The drive screw of a hand syringe, turned by finger and thumb in damp gloves, is yours. It has to push a loose piston along a 7.1 mm bore.

Take the rear face of the fixed nut as datum, forwards positive. The nut's thread is a right-hand 7 x 1 trapezoid with 30° between flanks, 7.1 mm at the root and 6 mm over the crests, and 6.5 mm long. The full syringe has the piston's back at 6.6 mm. It must end at 56.5 mm, with the screw stopped by the nut's rear face, a ring of 9.2 mm outside diameter. The piston's back is flat, 6.7 mm across, with a central blind hole 3.8 mm wide and 5 mm deep.

Working torque is 0.12 N m at 90 N. Forced, expect 0.3 N m and 300 N. Fingers should press 8 to 10 mm from the axis. Width is limited to 30 mm, and the part you turn to 25 mm in length. We need 1,000,000 a year.

Handle and rod are one moulding, so no joint carries the torque. PA6-GF30 is stiff and shrinks little, which keeps the pitch true over a long thread. The 5.7 mm core sees 8 MPa of shear at 0.3 N m.

The rod is 6.85 mm over its crests, with play in the nut and the bore. It is 56.5 mm long from the handle's flat face, so that face meets the nut just as the piston arrives. Its end is a flat ring that bears on the piston over 14 mm², about 7 MPa at 90 N. A pin 3.5 mm across and 3 mm long carries the gate and runs clear in the piston's hole, so the gate scar never touches anything.

The handle spans 24.8 mm and has dished faces for finger and thumb. At its 8.5 mm ridge it would be too thick solid, so a slide cores it from the back to walls of 1.5 to 2 mm. The mould parts along the axis through the wing tips.

CAD program (CadQuery, mm):

```python
"""Spindle.

z = 0 is the handle's flat face, and z runs rearward, against the brief's forward count.
With the syringe full, that face stands 50 mm behind the nut's rear face.
HANDLE_AT (rearward) and NUT_L (forward) count from a plane 1.5 mm ahead of the nut's rear face.
"""

from math import radians, sqrt, tan
import cadquery as cq

PLAY = 0.1
PITCH, THREAD_ANGLE, HANDLE_AT = 1, 30, 51.5
ROD_MAJOR, ROD_MINOR, ROD_FLAT = 6.85, 5.7, 0.4
NUT_L = 5
TIP_D, TIP_L, ROD_CHAMFER = 3.5, 3, 0.6  # the rod's flat end pushes; its pin carries the gate, clear of the piston
ROD_L = HANDLE_AT + NUT_L
HANDLE_WINGS = (4.25, 12.4, 0.8, 22, 35)
HANDLE_R, HANDLE_EDGE = 12.5, 0.5
HANDLE_WALL, HOLLOW_AT, HOLLOW_DRAFT, HOLLOW_R, FLOOR_R = 1.5, 3, 3, 1.3, 0.7  # the handle is cored from the back


def winged(hub, reach, tip, dish, full, inset=0, end_r=None):
    """A round hub with two wings, half a turn apart; a finger presses on the dished face of each.

    An inset outline has wing ends of radius end_r.
    """
    ear = cq.Vector(reach - tip, 0)

    def centre(r):
        x = ((hub + r) ** 2 - (tip + r) ** 2 + ear.x**2) / (2 * ear.x)
        return cq.Vector(x, sqrt((hub + r) ** 2 - x**2))

    full_centre, dish_centre = centre(-full), centre(dish)
    hub, dish, full = hub - inset, dish + inset, full - inset
    if end_r is not None:
        # The wing's end touches both the full and the dished arc
        tip = end_r
        span = dish_centre - full_centre
        along = ((full - tip) ** 2 - (dish + tip) ** 2 + span.Length**2) / (2 * span.Length)
        across = sqrt((full - tip) ** 2 - along**2)
        u = span.normalized()
        ear = full_centre + u * along + cq.Vector(u.y, -u.x) * across

    def tangents(middle, r):
        return middle * (hub / (hub + r)), ear + (middle - ear) * (tip / (tip + r))

    (a, b), (d, c) = tangents(full_centre, -full), tangents(dish_centre, dish)
    end = ear + cq.Vector(tip, 0)
    section = cq.Workplane("XY").moveTo(a.x, a.y)
    for side in (1, -1):
        section = (
            section.radiusArc(b * side, -full)
            .threePointArc(end * side, c * side)
            .radiusArc(d * side, dish)
            .radiusArc(a * -side, -hub)
        )
    return section.close()


def threaded(major, minor, flat, length, lead_in):
    """A threaded rod from z = 0 down to -length."""
    depth = (major - minor) / 2 + 0.05
    mouth = flat / 2 + depth * tan(radians(THREAD_ANGLE / 2))
    turns = int(length / PITCH) + 4
    # One continuous groove, its path joined from single turns
    coil = cq.Wire.makeHelix(PITCH, PITCH, minor / 2).Edges()[0]
    path = cq.Wire.assembleEdges([coil.moved(cq.Location((0, 0, turn * PITCH))) for turn in range(turns)])
    groove = (
        cq.Workplane("XZ", origin=(minor / 2, 0, 0))
        .polyline([(0, -flat / 2), (depth, -mouth), (depth, mouth), (0, flat / 2)])
        .close()
        .sweep(path, isFrenet=True, transition="transformed")
        .rotate((0, 0, 0), (0, 0, 1), 90)
        .translate((0, 0, -(turns - 1.75) * PITCH))
    )
    rod = cq.Workplane("XY").circle(major / 2).extrude(-length).faces("<Z").edges().chamfer(lead_in)
    return rod.cut(groove)


def hollow_section(z, draft=0):
    """The outline of the room in the handle's back at height z, drawn in by the draft."""
    outline = winged(*HANDLE_WINGS, inset=HANDLE_WALL + draft, end_r=HOLLOW_R - draft)
    return outline.val().moved(cq.Location((0, 0, z)))


ball = (
    cq.Workplane("XY")
    .sphere(HANDLE_R)
    .rotate((0, 0, 0), (0, 0, 1), -90)
    .rotate((0, 0, 0), (1, 0, 0), 90)
)
spindle = (
    winged(*HANDLE_WINGS)
    .extrude(HANDLE_R + 1)
    .intersect(ball)
    .faces("not %CYLINDER")
    .edges()
    .fillet(HANDLE_EDGE)
)

# The hollow has a round rim and no sharp corner
hollow_top = HANDLE_R + PLAY
hollow_draft = (hollow_top - HOLLOW_AT) * tan(radians(HOLLOW_DRAFT))
hollow = cq.Solid.makeLoft([hollow_section(hollow_top), hollow_section(HOLLOW_AT, hollow_draft)], True)
spindle = spindle.cut(cq.Workplane(obj=hollow))
rim = spindle.faces("%SPHERE").val().innerWires()[0].Edges()
spindle = spindle.newObject(rim).fillet(HANDLE_EDGE)
spindle = spindle.faces(cq.selectors.NearestToPointSelector((0, 0, HOLLOW_AT))).edges().fillet(FLOOR_R)

rod = threaded(ROD_MAJOR, ROD_MINOR, ROD_FLAT, ROD_L, ROD_CHAMFER)
pin = cq.Workplane("XY", origin=(0, 0, -ROD_L)).circle(TIP_D / 2).extrude(-TIP_L)

result = spindle.union(rod).union(pin)
```
